We need the frame of a linear axis, 356 mm long; 1,500 a year. Coordinates are (y,z) in mm from the middle of its underside.

- Rail: foot 21.2 wide, 2.8 high, then tapering to a 20 mm neck at z=52.5. It stands at y=18 on z=48.5, has no holes, and passes on 3,050 N up, down or sideways.
- Screw axis (-5.75,27): a 35 mm round housing runs along it, with a 6.4 mm neck rising at y=-9.4.
- Stop sleeves, 39.2 over their lands, are pushed in round the screw.
- A clip-in band closes the neck's path: 11.8 wide, soles at z=50.4, feet reaching 6.4 from its middle.
- End covers: 38.96 mm spigots, 5 long, on the screw axis; M5 screws at (32.5,36), (31,8.5), (-30,29), (-33,7.5), up to 14 deep; 4 mm dowels at (36,30), 8 deep.
- Size 5 slot nuts: both sides at z=20, underneath at y=±20. Two size 8 slot sensors.
- The carriage passes above z=54.5, or above 52.9 between 6 and 20.5 mm from the band's middle.

A constant section with closed cells calls for extruded 6063-T6, anodised. The chamber is extruded closed, since an 8 mm slot into a 38 mm bore would leave the die a weak tongue. The slot is milled afterwards.

The 38 mm chamber clears the housing by 1.5 mm all round and squeezes the stop sleeves by 1.2. The slot clears the neck by 0.8 a side. Above it, a 12 mm mouth widens at 45° under its lips to hold the band's feet.

The rail's seat is milled to 21.16 mm, 0.04 tight. A bead on each side is rolled over the foot's 0.6 mm shoulder, so the rail needs no holes.

Three cells save metal, with 2.5 mm left round the chamber and 6 mm toward the rail. The cover screws use extruded 4.2 mm channels, tapped 17.5 mm deep at the ends, so nothing is drilled for them. A 39 H7 register at each end centres the covers.

The model, in CadQuery:

```python
"""Profile. The rail is pressed into its seat, and a bead on each side is rolled over its foot."""

from math import cos, radians, sin, tan
import cadquery as cq

DRILL_POINT = 140
FLAT = 180
STROKE = 200
LENGTH = 196 + STROKE
SCREW_Y, SCREW_Z = -5.75, 27
SCREW_AXIS = (SCREW_Y, SCREW_Z)
GUIDE_Y = 18
BAND_Y = -9.4
DRIVE_COVER_T, END_COVER_T = 23, 17
LEAD_IN = 0.5
REGISTER_D, REGISTER_DEPTH = 39, 6  # centres each cover in the profile
COVER_SCREWS = [(32.5, 36), (31, 8.5), (-30, 29), (-33, 7.5)]
DOWEL_AT, DOWEL_D, DOWEL_L, DOWEL_OUT = (36, 30), 4, 12, 4  # clocks each cover
PROFILE_L, PROFILE_W, PROFILE_H = LENGTH - DRIVE_COVER_T - END_COVER_T, 80, 52.5
DIE_R = 0.4  # least corner of an extrusion
SLOPE_FOOT, SLOPE_ANGLE, BEAD_H = 35, 24, 0.4  # the shoulder that holds the sensor grooves
SENSOR_GROOVES = (5.8, 14.1)  # up the slope
SENSOR_GROOVE = [(2.65, -1), (2.65, 1.1), (3.25, 1.9), (3.25, 4.6)]  # half a groove for size 8 slot sensors
NUT_GROOVE = [(2.6, -1), (2.6, 1.8), (5.75, 1.8), (5.75, 3.8), (3.5, 6)]  # half a groove for size 5 slot nuts
SIDE_GROOVE_Z = 20
BASE_GROOVE_PITCH = 40
CABLE_GROOVE = [(40, 44), (39.3, 45.3), (38.2, 45.3), (38.2, 43), (33.5, 43), (33.5, 50), (31.5, PROFILE_H)]
CHAMBER_D, CHAMBER_WALL = 38, 2.5
SLOT_W = 8
MAIN_CELL, MAIN_CELL_WALL = [(6, 10), (29.5, 10), (29.5, 42), (6, 42)], 6
SIDE_CELLS = [
    [(-26.3, 50), (-18.5, 50), (-18.5, 35), (-32, 35)],
    [(-31.8, 23.5), (-31.8, 8), (-14, 8), (-14, 23.5)],
]
CELL_R = 1
PORT_D, PORT_BOSS_D, PORT_SLIT = 4.2, 10, 2  # screw channels
PORT_OPENINGS = (180, 135, -5, 50)  # the way each channel's slit points
# Each bore: steps of (diameter, depth) from the mouth inward, lead-in, point angle.
PORT_THREAD = (((5, 17.5),), 0.3, FLAT)
DOWEL_SEAT = (
    ((DOWEL_D - 0.02, DOWEL_L - DOWEL_OUT + 0.5), (DOWEL_D - 0.2, DOWEL_L - DOWEL_OUT + 1.5)), 0.3, DRILL_POINT,
)
REGISTER = (((REGISTER_D, REGISTER_DEPTH),), LEAD_IN, 90)  # its floor leads the stop sleeve into the chamber
RAIL_FOOT_W, RAIL_NECK_W, RAIL_SEAT_Z, RAIL_FOOT_H = 21.2, 20, 48.5, 2.8
SEAT_W = RAIL_FOOT_W - 0.04  # milled, for a press fit
STAKE_W, STAKE_H = 1.9, 0.25  # what the rolled beads leave standing against the rail's neck
BAND_BOTTOM = 50.4
BAND_MOUTH, LIP_UNDER, LIP_CHAMFER = 12, 51.6, 0.3  # milled; under the lips the seat widens at 45 degrees
BAND_SEAT = [
    (BAND_MOUTH / 2 + LIP_UNDER - BAND_BOTTOM, BAND_BOTTOM), (BAND_MOUTH / 2, LIP_UNDER),
    (BAND_MOUTH / 2, PROFILE_H - LIP_CHAMFER), (BAND_MOUTH / 2 + LIP_CHAMFER, PROFILE_H),
]


def point_length(d, angle=DRILL_POINT):
    return 0 if angle == FLAT else d / 2 / tan(radians(angle / 2))


def cutter(steps, lead_in, point):
    """The room that a hole takes, with its mouth at the origin and its depth along x."""
    mouth, last_d = steps[0][0] / 2, steps[-1][0]
    outline, x = [(0, 0), (0, mouth + lead_in)], lead_in
    for d, depth in steps:
        outline += [(x, d / 2), (depth, d / 2)]
        x = depth
    outline.append((x + point_length(last_d, point), 0))
    return cq.Workplane("XY").polyline(outline).close().revolve(360, (0, 0, 0), (1, 0, 0))


def symmetric(half):
    """A whole outline from the corners of its right half."""
    return half + [(-a, b) for a, b in reversed(half)]


def across(at=(0, 0), angle=0):
    """A workplane across the profile's end, turned about a point of the section."""
    return cq.Workplane("YZ", origin=(0, *at)).transformed(rotate=(0, 0, angle))


def bar(corners, at=(0, 0), angle=0):
    """An outline extruded over the profile's length."""
    return across(at, angle).polyline(corners).close().extrude(PROFILE_L)


def rod(d, at, angle=90):
    return across(at, angle).circle(d / 2).extrude(PROFILE_L)


side, slope = PROFILE_W / 2, radians(SLOPE_ANGLE)
bead = (-side + (PROFILE_H + BEAD_H - SLOPE_FOOT) * tan(slope), PROFILE_H + BEAD_H)
profile = bar([
    (-side, 0), (side, 0), *CABLE_GROOVE,
    (bead[0] + 2, PROFILE_H), (bead[0] + 1, bead[1]), bead, (-side, SLOPE_FOOT),
])
for s in (-1, 1):
    profile = profile.cut(bar(symmetric(NUT_GROOVE), (s * BASE_GROOVE_PITCH / 2, 0)))
    profile = profile.cut(bar(symmetric(NUT_GROOVE), (s * side, SIDE_GROOVE_Z), s * 90))
for s in SENSOR_GROOVES:
    at = (-side + s * sin(slope), SLOPE_FOOT + s * cos(slope))
    profile = profile.cut(bar(symmetric(SENSOR_GROOVE), at, -90 - SLOPE_ANGLE))
profile = profile.edges("|X").fillet(DIE_R)

# Screw chamber, and its slot with the band's seat.
slot = [(SLOT_W / 2, SCREW_Z), (SLOT_W / 2, BAND_BOTTOM), *BAND_SEAT]
profile = profile.cut(rod(CHAMBER_D, SCREW_AXIS)).cut(bar(symmetric(slot), (BAND_Y, 0)))

for corners, wall in [(MAIN_CELL, MAIN_CELL_WALL)] + [(cell, CHAMBER_WALL) for cell in SIDE_CELLS]:
    cell = bar(corners).cut(rod(CHAMBER_D + 2 * wall, SCREW_AXIS))
    for port in COVER_SCREWS:
        cell = cell.cut(rod(PORT_BOSS_D, port))
    profile = profile.cut(cell.edges("|X").fillet(CELL_R))

# Screw channels, each open to a cell or to the chamber.
slit_l = PORT_BOSS_D / 2 + 1
for port, angle in zip(COVER_SCREWS, PORT_OPENINGS):
    slit = across(port, angle).center(slit_l / 2, 0).rect(slit_l, PORT_SLIT).extrude(PROFILE_L)
    profile = profile.cut(rod(PORT_D, port, angle)).cut(slit)

# The rail's seat, between the rolled beads.
stakes = [(RAIL_NECK_W / 2 + STAKE_W, PROFILE_H), (RAIL_NECK_W / 2, PROFILE_H + STAKE_H)]
seat = [(SEAT_W / 2, z) for z in (RAIL_SEAT_Z, RAIL_SEAT_Z + RAIL_FOOT_H)]
seat += [(RAIL_NECK_W / 2, z) for z in (PROFILE_H, PROFILE_H + STAKE_H)]
profile = profile.union(bar(symmetric(stakes), (GUIDE_Y, 0))).cut(bar(symmetric(seat), (GUIDE_Y, 0)))

# Both ends are machined alike.
for bore, points in ((REGISTER, [SCREW_AXIS]), (PORT_THREAD, COVER_SCREWS), (DOWEL_SEAT, [DOWEL_AT])):
    for p in points:
        tool = cutter(*bore).translate((0, *p))
        profile = profile.cut(tool).cut(tool.mirror("YZ", (PROFILE_L / 2, 0, 0)))

result = profile
```
